The beam of a balance scale rocks on two knife edges, and each edge needs a seat that it can rock in almost without friction. Design that seat.

- It is held in an 8 mm bore through an iron head 8 mm thick. The bore is open at the top and wraps about 250°.
- Datum: the head's outer face. The seat must end flush with it. The knife's edge runs from 0.3 to 11 mm inside the face; there a collar begins, which can drift 0.3 mm outward.
- The edge is 60°, hardened to 60 HRC, and rocks 4.4° each way. It must rest on the bore's axis, even if the seat goes in slightly turned.
- Load: 38 N down, with a sideways force up to as large as the downward one.
- It runs dry, indoors, near flour. The knife should wear before the seat does.
- 4,000 a year.

A sideways force equal to the load would just start a knife up the wall of a 90° V. At 82° the V holds 1/tan 41° = 1.15 times the load, and still leaves the 60° edge 11° of room each side for its 4.4° of swing.

The body is a plain round pin of tool steel O1, turned, milled, hardened above the knife's 60 HRC, and ground outside and in the V. It is 8.03 mm across for a press fit, with 0.4 mm chamfers to lead it in. At 10 mm long it stands 2 mm out of the head's inner side, and stops 1 mm short of the knife's collar.

The V's root has a radius of 0.15 mm, and its lowest point lies exactly on the pin's axis. If the pin is pressed in a little turned, the pivot line therefore stays where the bore puts it.

The model, in CadQuery:

```python
"""Bearing. Along z, with z = 0 at the middle of its length and the head's outer face at z = 5; the V opens toward +y. Its root lies on its axis, so that the pivot line stays put however it is turned"""

from math import radians, sin, tan
import cadquery as cq

BEARING_TIGHT = 0.03
BEARING_D = 8
BEARING_L = 10
BEARING_LEAD = 0.4
BEARING_V, BEARING_ROOT = 82, 0.15
BEARING_APEX = BEARING_ROOT * (1 - 1 / sin(radians(BEARING_V / 2)))

length = BEARING_L
half_width = BEARING_D * tan(radians(BEARING_V / 2))

vee = (
    cq.Workplane("XY")
    .polyline([
        (0, BEARING_APEX),
        (half_width, BEARING_APEX + BEARING_D),
        (-half_width, BEARING_APEX + BEARING_D),
    ])
    .close()
    .extrude(length, both=True)
    .edges("|Z").edges("<Y")
    .fillet(BEARING_ROOT)
)

bearing = (
    cq.Workplane("XY")
    .circle((BEARING_D + BEARING_TIGHT) / 2)
    .extrude(length / 2, both=True)
    .edges("%CIRCLE")
    .chamfer(BEARING_LEAD)
    .cut(vee)
)

result = bearing
```
